A ring is needed between a robot's last joint and its tool flange, which holds a circuit board. It closes the flange from behind and couples it to the joint. Depths are from the rim on the joint's side.

- Joint: a 71.9 mm spigot enters 6 mm. It has keyholes for ten M3 hexagon screws, which stand in this ring on a 63 mm circle, the first at 18°. They reach 4 mm past the spigot's end. A radial M3 screw at depth 3, at −7°, fixes the angle.
- Tool flange: 75 mm across, its edge at depth 9. It has a 70 mm H8 seat with its floor at depth 12. Nine M2.5 threads lie on a 63 mm circle, every 36° from 0°, with none at 180°.
- Thin bus wires pass through the middle.
- Torque up to 26 N m, in an emergency stop.
- 1,500 a year, in splashes and dust.

Two sets of screws share one 63 mm circle, so they alternate: M3 threads at 18°, 54° and so on, M2.5 holes between them. That keeps their centres 9.9 mm apart.

The ring is 12 mm long. The joint's spigot takes 6 mm in a 72 mm recess, and a 6 mm web is left for both sets. The M3 threads go right through it. The M2.5 heads are sunk 2.7 mm, just under the floor, so that the joint's spigot seats flat; 3.3 mm remains under them.

Toward the tool, a 69.9 mm spigot centres the flange. The outer shoulder stays 0.1 mm clear, so the ring seats on its end face and not on two faces at once. Left open, that 0.1 mm seam would let splashes creep past the spigot to the circuit board. The ring is therefore fitted with a bead of neutral-cure silicone all round the spigot, close under the shoulder. The flange's edge pushes the bead up into the seam as the ring goes in, so the end face stays dry, and this kind gives off no acetic acid to attack the board's copper. Whoever takes the ring off to reach the board must clean the seam and lay a new bead. A 50 mm bore passes the wires and leaves 4 mm beside the sunk heads.

All of it is concentric, so it is turned from 6061, drilled, tapped and anodised to match the tool end.

The model, in build123d:

```python
"""Tool ring."""

import math
from dataclasses import dataclass
from types import SimpleNamespace as Sizes
from build123d import *

TOOL_LENGTH = 94
PILOT_PLAY = 0.1  # off the diameter of a spigot
STATOR_BOND = Sizes(play=0.3, land=3)  # flexible epoxy, thick enough to follow the housing's growth of 0.07 at 80 C; a short land centres the stack
DRAFT = math.tan(math.radians(1))
THREAD = {  # pitch, clearance hole, socket head and its key, hexagon head across flats and high
    2: Sizes(pitch=0.4, clear=2.4, head=3.8, key=1.5),
    2.5: Sizes(pitch=0.45, clear=2.9, head=4.5, key=2),
    3: Sizes(pitch=0.5, clear=3.4, head=5.5, key=2.5, flats=5.5, high=2),
    4: Sizes(pitch=0.7, clear=4.5, head=7, key=3, flats=7, high=2.8),
    5: Sizes(pitch=0.8, clear=5.5, head=8.5, key=4),
    6: Sizes(pitch=1, clear=6.6, head=10, key=5, flats=10, high=4),
    10: Sizes(pitch=1.5, clear=11, head=16, key=8),
}
RIM_SLANT = 15
COUPLING_SCREWS = 10
LOCATING_ANGLE = -7
POST = Sizes(m=3, flats=5.5, stud=6, thread=7, lower=25)
NOSE_SEALED = 2.2  # the input shaft's nose reaches so far into its seal
RETAINER = Sizes(thick=1.2, rim=1.5, inset=3.5, corner=5, proud=0.1)  # proud: of the rear bearing, so that it is clamped
WHEEL = Sizes(at=0.8, thick=2, arms=4, arm=4, play=0.3, short=1.6)  # short: from its tips to the pin's axis
CLUTCH = Sizes(lining=0.8, friction=0.35, shim=0.5)
WAVE_WASHER = Sizes(thick=0.25, wave=0.5, travel=0.5, newtons=40)  # wave: what is left of it after the travel


def bearing(name, bore, outside, wide, kilonewtons, grams):
    return Sizes(name=name, bore=bore, outside=outside, wide=wide, land=round(bore + 0.32 * (outside - bore), 1),
                 spec=dict(bought=f"thin section bearing {bore} x {outside} x {wide}, radial, sealed both sides, C3, {kilonewtons} kN", grams=grams / 2))


SMALL = Sizes(name="small", bore=11, tip=15, flats=13.6, groove=14.3, clip=1, lug=3.6, shoulder=20,
              bearing=bearing("6803", 17, 26, 5, 2.1, 8), lip=23.5, snap=(16.3, 1.2), seal=(28, 3), nose=13, nose_seal=(22, 3),
              tube=10, tube_stock=10.5, tube_bearing=bearing("6800", 10, 19, 5, 1.7, 5), collar=24, collar_circle=18,
              washer=22, washer_thick=0.8, wheel_root=1.5, shim=22, board=1.6,
              pin_radius=21, hub=21, hub_neck=14, ring=29, plate=9, plate_rim=6, lead_hole=6)
LARGE = Sizes(name="large", bore=17, tip=25, flats=23, groove=23.9, clip=1.2, lug=4.4, shoulder=33,
              bearing=bearing("6806", 30, 42, 7, 4.5, 25), lip=39.5, snap=(29, 1.5), seal=(45, 4), nose=22, nose_seal=(32, 4),
              tube=15, tube_stock=16, tube_bearing=bearing("6802", 15, 24, 5, 2, 7), collar=36, collar_circle=27,
              washer=38, washer_thick=2, wheel_root=5, shim=35, board=2,
              pin_radius=27, hub=30, hub_neck=20, ring=41, plate=12, plate_rim=8, lead_hole=10)


def module(size, barrel, neck, end, mate, port, rim, arc, blend, wall, cap, coupling, gear, motor, shaft, plate, washers=0, disc=None, hollow=None, bridge=False):
    """One size of joint module, with the heights that follow from its sizes."""
    j = Sizes(**locals())
    j.face = -mate - coupling.recess  # output flange's face
    j.seat = gear.at + gear.long  # reducer on the web
    j.bearing_at = j.seat + shaft.seal[1] + 1
    j.hub = j.bearing_at + shaft.bearing.wide
    j.deck = plate.at + shaft.plate_rim  # top of the bearing plate
    j.under = j.deck - shaft.plate
    j.rear = j.under - RETAINER.proud  # rear bearing
    j.board = j.deck + POST.lower
    j.post_top = j.board + shaft.board + cap.post
    j.clutch_at = WHEEL.at - CLUTCH.lining - shaft.washer_thick
    j.clutch_top = WHEEL.at + WHEEL.thick + CLUTCH.lining + shaft.washer_thick
    j.shim_at = j.clutch_top + (disc.fitted if disc else washers * WAVE_WASHER.thick + WAVE_WASHER.wave)
    j.relief = gear.at - 0.8 * gear.o_ring[1]  # floor of the output flange, under the O-ring
    j.nose = j.relief - NOSE_SEALED
    j.tip_at = gear.at + 0.2  # the shoulder behind the input shaft's nose
    j.wave_at = gear.at + 3.2
    j.wave_end = j.wave_at + gear.teeth + 2
    j.room = barrel - 2 * wall  # at the rim's highest point
    j.room_top = rim + cap.lap + barrel / 2 * math.tan(math.radians(RIM_SLANT))
    j.room_low = j.room - 2 * DRAFT * (j.room_top - plate.at)
    j.stator_bore = motor.d + STATOR_BOND.play
    j.sleeve = 36 if shaft is LARGE else None  # bore of the rotor sleeve
    return j


SIZE_14 = module(
    14, barrel=76.5, neck=75, end=45, mate=54.3, port=48.2, rim=29, arc=(41.5, 24.5), blend=2.5, wall=2.5, shaft=SMALL, washers=1,
    cap=Sizes(d=75, top=60.5, edge=3.5, wall=2, skirt=1.5, lap=2.5, post=14, post_radius=30, grooves=0),
    coupling=Sizes(pilot=72, recess=6, proud=1.5, circle=63, screw=(3, 12), washer=(6, 0.5), eye=7,
                   locating=(3, 6), ring=3.6, slack=0, sunk=0, rib=2, boss=6.6, pockets=24, window=(9, 21)),
    gear=Sizes(at=-50, d=70, long=23.5, spline=50, proud=7, pitch=35, teeth=6, roller=3.5, web=6, boss=6, ratio=100, rated=10, peak=36,
               circle=64, count=8, screw=(3, 22), out_circle=44, out_count=8, out_screw=(3, 12), grip=7, o_ring=(37, 1), grams=(220, 150, 40)),
    motor=Sizes(at=-15, d=50, stack=14, winding=4, gap=35, bore=26, rim=1.6, slots=18, poles=20, torque=0.42, grams=(69, 43, 49)),
    plate=Sizes(at=8, d=68, circle=60, screw=(3, 12), board=68, notch=(26, 18)))
TOOL = Sizes(face=SIZE_14.mate - TOOL_LENGTH, spigot=(63, 7), recess=(31.5, 6), circle=50, m=6, thread=6, dowel=6,
             seam=9, ring=12, ring_spigot=70, ring_bore=50, ring_screw=(2.5, 8), room=56, ledge=(42, 25.7), floor=28,
             board=55, board_thick=1.6, board_circle=48, board_screw=(2, 6), board_angles=(90, 270, 0), socket_back=22, socket=(8, 1, 5), socket_seat=36.5, socket_top=50)
SIDEWAYS = Rot(0, 90, 0) * Rot(0, 0, 180)  # swaps x and z: from a module's axis to its port's
FLIP = Rot(180, 0, 0)


class R(float):
    """Marks a corner's size as a radius; a plain number is a chamfer."""


def contour(points):
    """Corners (diameter, z[, chamfer or R]) of a closed section as (radius, z, centre); centre is that of the arc which ends there."""
    spots, out = [Vector(p[0] / 2, p[1]) for p in points], []
    for k, (point, here) in enumerate(zip(points, spots)):
        if len(point) < 3:
            out.append((here.X, here.Y, None))
            continue
        back, on = (spots[k - 1] - here).normalized(), (spots[(k + 1) % len(spots)] - here).normalized()
        size, centre = point[2], None
        if isinstance(size, R):
            half = math.acos(back.dot(on)) / 2
            middle = here + (back + on).normalized() * (size / math.sin(half))
            size, centre = size / math.tan(half), (middle.X, middle.Y)
        start, end = here + back * size, here + on * size
        out += [(start.X, start.Y, None), (end.X, end.Y, centre)]
    return out


def section(points):
    """The sketch of a round piece's half section."""
    corners = contour(points)
    with BuildSketch(Plane.XZ, mode=Mode.PRIVATE) as sketch:
        with BuildLine():
            for a, b in zip(corners, corners[1:] + corners[:1]):
                start, end = Vector(a[:2]), Vector(b[:2])
                if b[2]:
                    centre = Vector(b[2])
                    ThreePointArc(start, centre + (start + end - centre * 2).normalized() * (start - centre).length, end)
                else:
                    Line(start, end)
        make_face()
    return sketch.sketch


def turned(points):
    with BuildPart() as piece:
        revolve(section(points), Axis.Z)
    return piece.part


def polar(radius, angle):
    return radius * math.cos(math.radians(angle)), radius * math.sin(math.radians(angle))


def circle_of(diameter, count, start=None):
    """Evenly spaced places; without a start angle they straddle the x axis."""
    return [polar(diameter / 2, (180 / count if start is None else start) + k * 360 / count) for k in range(count)]


@dataclass
class Holes:
    """Like holes in the face z = at of a frame, drilled from above, or from below if side is -1."""
    name: str
    places: list
    at: float
    d: float
    deep: float
    side: int = 1
    frame: Location = None
    thread: tuple = None  # size, pitch, depth
    counterbore: tuple = None  # diameter, depth
    countersink: float = None  # diameter, at 90 degrees
    reamed: bool = False
    flat: bool = False

    def mouths(self):
        return [(self.frame or Pos()) * Pos(x, y, self.at) * (Pos() if self.side > 0 else FLIP) for x, y in self.places]


def tapped(name, places, at, m, engaged, pitch=None, **more):
    """Tapped holes for screws that go in so far: the tap and the drill each go 1.5 pitches further, or more."""
    pitch = pitch or THREAD[m].pitch
    run_out = math.ceil(16 * pitch) / 10
    return Holes(name, places, at, round(m - pitch, 2), more.pop("deep", engaged + 2 * run_out), thread=(m, pitch, engaged + run_out), **more)


def drill(*sets):
    """Cuts sets of holes from the piece that is being built."""
    tools = []
    for holes in sets:
        wide, down = holes.counterbore or (holes.thread[::2] if holes.thread else (holes.d, None))
        point = 0 if holes.flat else holes.d / 2 * math.tan(math.radians(20))
        step = [(wide, -down), (holes.d, -down)] if down else []
        if holes.countersink:
            wide, step = holes.countersink, [(wide, (wide - holes.countersink) / 2), *step]
        tool = turned([(0, 0), (wide, 0), *step, (holes.d, -holes.deep), (0, -holes.deep - point)])
        tools += [mouth * tool for mouth in holes.mouths()]
    add(tools, mode=Mode.SUBTRACT)


def recess_corners(c):
    """A port's pilot recess, from its floor to its rim."""
    return [(c.pilot, -c.recess), (c.pilot, 0, 0.3)]


def locating_frame(c):
    return Pos(0, 0, -c.recess / 2) * Rot(0, 0, LOCATING_ANGLE) * SIDEWAYS


def port_holes(j, port=Pos(), longer=0):
    c = j.coupling
    m = c.screw[0]
    return [tapped("coupling threads", circle_of(c.circle, COUPLING_SCREWS), -c.recess, m, 1.5 * m + longer, frame=port),
            Holes("locating hole", [(0, 0)], j.neck / 2, 3.1, (j.neck - c.pilot) / 2 + 0.5, frame=port * locating_frame(c))]


TOOL_RING_GRIP = 3.3
TOOL_RING_PLACES = [p for p in circle_of(SIZE_14.coupling.circle, COUPLING_SCREWS, 0) if p[0] > 1 - SIZE_14.coupling.circle / 2]  # none over the socket


def tool_ring_section():
    t, j = TOOL, SIZE_14
    spigot = t.ring_spigot - PILOT_PLAY
    # The shoulder stays 0.1 off the tool flange; a bead of neutral-cure silicone fills that seam
    return [(t.ring_bore, -t.ring, 0.5), (spigot, -t.ring, 0.4), (spigot, 0.1 - t.seam), (j.neck, 0.1 - t.seam, 0.3), (j.neck, 0),
            *recess_corners(j.coupling)[::-1], (t.ring_bore, -j.coupling.recess, 0.5)]


def tool_ring_holes():
    screw, thick = THREAD[TOOL.ring_screw[0]], TOOL.ring - SIZE_14.coupling.recess
    threads, locating = port_holes(SIZE_14)
    return [Holes("screw holes", TOOL_RING_PLACES, -SIZE_14.coupling.recess, screw.clear, thick + 0.3, counterbore=(screw.head + 0.5, thick - TOOL_RING_GRIP)),
            tapped(threads.name, threads.places, threads.at, threads.thread[0], thick + 0.3), locating]


with BuildPart() as ring:
    revolve(section(tool_ring_section()), Axis.Z)
    drill(*tool_ring_holes())

result = ring.part
```
